The pilot arms an unmanned petrol helicopter from its left side. Two toggle switches and a voltmeter need a housing there, fixed to an upright metal plate.

- Plate: four M3 threads in a 66 x 28 mm rectangle, whose centre is the datum. The plate is 3 mm thick and closes the housing's back, but for an upright slot, 13 x 26 mm, that passes the ignition switch's lead.
- Switches: M6 bushes, bodies 11.4 x 13 mm and 12 mm deep, operated from outside.
- Voltmeter: 23.2 x 11.2 x 10 mm, readable from outside.
- A six-core lead, 3.5 mm across, comes in from the front, 10 mm off the plate.
- The engine's hot muffler, 80 mm across, runs under the housing, 20 mm from its lower outer edge.
- Petrol splashes, vibration and gloved hands.
- Forty a year; a mould can't be paid for.

With no mould allowed, the housing is sintered in nylon, PA12, which stands petrol and needs no draft. It is dyed black.

Bare nylon is too weak against the muffler's heat. With the muffler's skin taken at 300 °C (6.1 kW/m² from a black body), an emissivity of 0.4 and a view factor of 0.66, the lower wall receives 0.4 x 0.66 x 6.1 = 1.6 kW/m². In still air, at 15 W/m²K, that heats it by some 107 K, to nearly 150 °C on a 40 °C day; PA12 stands about 100 °C for long. An angle of bright 0.5 mm aluminium, 76 mm long, therefore shields the lower wall, with 5 mm of air between. Its 15 mm leg lies on the face under the heads of the two lower screws, whose holes are 4.5 mm from its upper edge; its 29 mm leg reaches in under the wall. Bright aluminium takes up about a tenth of the heat that reaches it. At 15 mm from the muffler the view factor is 0.72, which makes 0.1 x 0.4 x 0.72 x 6.1 = 0.18 kW/m². At 7 W/m²K, since bright metal radiates little, that heats the shield by some 26 K, to 66 °C on the same day, and by radiation alone the wall behind it stays well below 100 °C. The air that rises from the muffler is hotter than the day's and isn't in this sum, so a temperature label on the lower wall, behind the shield, must show less than 100 °C after a first long run on the ground. Soot would darken the shield, so it is to be wiped clean.

It is an open-backed box of 76 x 38 x 30 mm with 2 mm walls, since the metal plate serves as its back. Behind the 12 mm switch bodies 16 mm stay free, so that the 3.5 mm lead can bend to the terminals.

Four pillars, 8 mm across, run from the face to the plate. The long M3 screws then press on solid nylon and don't bow the thin face.

The voltmeter sits in a 23.4 x 11.4 mm opening toward the front. The opening has no lip, so the meter is glued in all round with fuel-proof epoxy. The switches stand behind it in 6.3 mm holes, 5 and 28 mm behind the datum. Their bodies alone would allow 14 mm from lever to lever, but for gloved hands that is too close: toggles want at least 19 mm. These are 23 mm apart, which leaves 11.6 mm between their bodies. The lead enters the front end through a 4.5 mm hole. Left open, the 0.5 mm gap round the lead, the rim, the plate's slot and the switches' levers would let petrol splash in, and the switches' contacts spark. Fuel-proof sealant therefore closes the hole, the rim and the pillars' feet, and a glued sheet of NBR, 19 x 32 mm with a tight hole for the ignition switch's lead, covers the slot. A sealing boot of NBR, screwed onto each switch's bush, covers its lever. The outer edges are chamfered by 0.8 mm.

The model, in CadQuery, is the housing alone, without the shield, the sealant, the NBR sheet and the boots that are fitted to it:

```python
"""Switch box, lying on its back: the plate's face is z = 0, the front is -x and up is +y."""

import cadquery as cq

CLEAR = {2: 2.2, 3: 3.4, 4: 4.5, 5: 5.5}
SWITCH_BOX = (76, 38, 30)
SWITCH_X = (5, 28)  # far enough apart for gloved hands
METER_X = -15
SWITCH_BOX_SCREWS = [(x, y) for x in (-33, 33) for y in (-14, 14)]

width, height, depth = SWITCH_BOX

cavity = (
    cq.Workplane("XY")
    .box(width - 4, height - 4, depth - 2, centered=(True, True, False))
    .edges("|Z")
    .fillet(2)
)

# the lead comes in through the front end, 10 mm off the plate, and is sealed in
lead_hole = cq.Workplane("YZ", origin=(-width / 2, 0, 10)).circle(4.5 / 2).extrude(2)

box = (
    cq.Workplane("XY")
    .box(width, height, depth, centered=(True, True, False))
    .edges("|Z")
    .fillet(4)
    .faces(">Z")
    .edges()
    .chamfer(0.8)
    .cut(cavity)
    .pushPoints(SWITCH_BOX_SCREWS)
    .circle(8 / 2)
    .extrude(depth - 1)
    .pushPoints(SWITCH_BOX_SCREWS)
    .circle(CLEAR[3] / 2)
    .cutBlind(depth)
    .pushPoints([(METER_X, 0)])
    .rect(2 * 11.7, 2 * 5.7)
    .cutBlind(depth)
    .pushPoints([(x, 0) for x in SWITCH_X])
    .circle(6.3 / 2)
    .cutBlind(depth)
    .cut(lead_hole)
)

result = box
```
